High in the front of the robot a slim camera watches the floor for stairs. It must look forward and 30° down. Please design its bracket.

The bracket stands on an aluminium plate with two M3 threads, 40 mm apart. Take the point midway between them, on the plate's top face, as datum, x forward and z up. The plate ends at x = 18; ahead of that is an opening that the camera may dip into. A circuit board covers the space from z = 20 upward.

The camera is 60 mm wide, 17 mm high and 11 mm deep, and weighs 22 g. Two M3 threads in its flat back are 45 mm apart, level with each other. Their mouths belong at x = 25.5, z = 11.3.

The only load is the shaking of a robot that drives over sills. One bracket goes into each of 4,000 robots a year.

The camera weighs next to nothing, so the bracket's real job is the angle. One bend sets it: a foot flat on the plate, and a leg that leans forward by 30°. The camera's back lies flat on the leg and so looks 30° down.

It is 2 mm galvanised steel, laser-cut and bent once, with a 2 mm inner radius. At 57 mm wide it leaves 6 mm beyond the centres of the camera's holes, and it stiffens the leg against shaking.

The leg ends 5 mm past the camera's screws. Its highest corner is then 16.6 mm above the plate, 3.4 mm below the circuit board. The foot runs back 7 mm past its own two screws.

All four holes are 3.4 mm, for M3.

The part in build123d (millimetres):

```python
"""Brow camera bracket. Its leg leans forward, and the floor camera hangs under it.

The solid's origin lies on the plate's top face, 19 mm ahead of the brief's datum; here x points backward.
"""

import math
from build123d import *

SIDES = (-1, 1)  # left, right
CLEAR = {3: 3.4, 4: 4.5, 5: 5.5, 6: 6.6}  # clearance holes, ISO 273


def pair(x, y):
    return [(x, side * y) for side in SIDES]


SHEET_T = 2
SHEET_R = 2
CAMERA_BACK = (-213, -182)
CAMERA_SCREW_Y = 22.5
FLOOR_CAMERA_TILT = 30
FLOOR_CAMERA_RISE = 13
BROW_BRACKET_SCREWS = pair(CAMERA_BACK[1] + 19, 20)


def moved(points, by):
    return [(x + by[0], y + by[1]) for x, y in points]


def facing(at, way):
    """A place whose z points along way."""
    turns = {"+x": (0, 90, 0), "-x": (0, -90, 0), "+y": (-90, 0, 0), "-y": (90, 0, 0), "+z": (0, 0, 0), "-z": (180, 0, 0)}
    return Location(at, turns[way])


def holes(*groups):
    """Circles for each (diameter, points). A tapped hole has its thread's major diameter."""
    return Sketch([Pos(*p) * Face(Wire.make_circle(d / 2)) for d, points in groups for p in points])


def bent_strip(points, t, r):
    """The section of a strip t thick, whose middle line runs through points, with bends of inner radius r."""
    with BuildSketch(mode=Mode.PRIVATE) as section:
        ways = [(Vector(b) - Vector(a)).normalized() for a, b in zip(points, points[1:])]
        lefts = [Vector(-w.Y, w.X) * t / 2 for w in ways]
        shifts = [lefts[0], *((a + b) / (1 + 4 * a.dot(b) / t**2) for a, b in zip(lefts, lefts[1:])), lefts[-1]]
        Polygon(*[Vector(p) - s for p, s in zip(points, shifts)], *[Vector(p) + s for p, s in zip(points, shifts)][::-1], align=None)
        for point, shift, a, b in zip(points[1:], shifts[1:], ways, ways[1:]):
            inward = shift * math.copysign(1, a.cross(b).Z)
            fillet(section.vertices().sort_by_distance(Vector(point) + inward)[0], r)
            fillet(section.vertices().sort_by_distance(Vector(point) - inward)[0], r + t)
    return Plane.XZ * section.sketch


CAMERA_SEAT = Rot(0, -FLOOR_CAMERA_TILT, 0) * Pos(0, 0, FLOOR_CAMERA_RISE)

mid = SHEET_T / 2
knee, tip = (mid * math.tan(math.radians(45 - FLOOR_CAMERA_TILT / 2)), mid), (CAMERA_SEAT * Pos(mid, 0, 5)).position
with BuildPart() as bracket:
    extrude(bent_strip([(26, mid), knee, (tip.X, tip.Z)], SHEET_T, SHEET_R), CAMERA_SCREW_Y + 6, both=True)
    extrude(holes((CLEAR[3], moved(BROW_BRACKET_SCREWS, (-CAMERA_BACK[1], 0)))), SHEET_T, mode=Mode.SUBTRACT)
    with Locations(*[CAMERA_SEAT * facing((0, s * CAMERA_SCREW_Y, 0), "-x") for s in SIDES]):
        Hole(CLEAR[3] / 2, SHEET_T + 1)

result = bracket.part
```
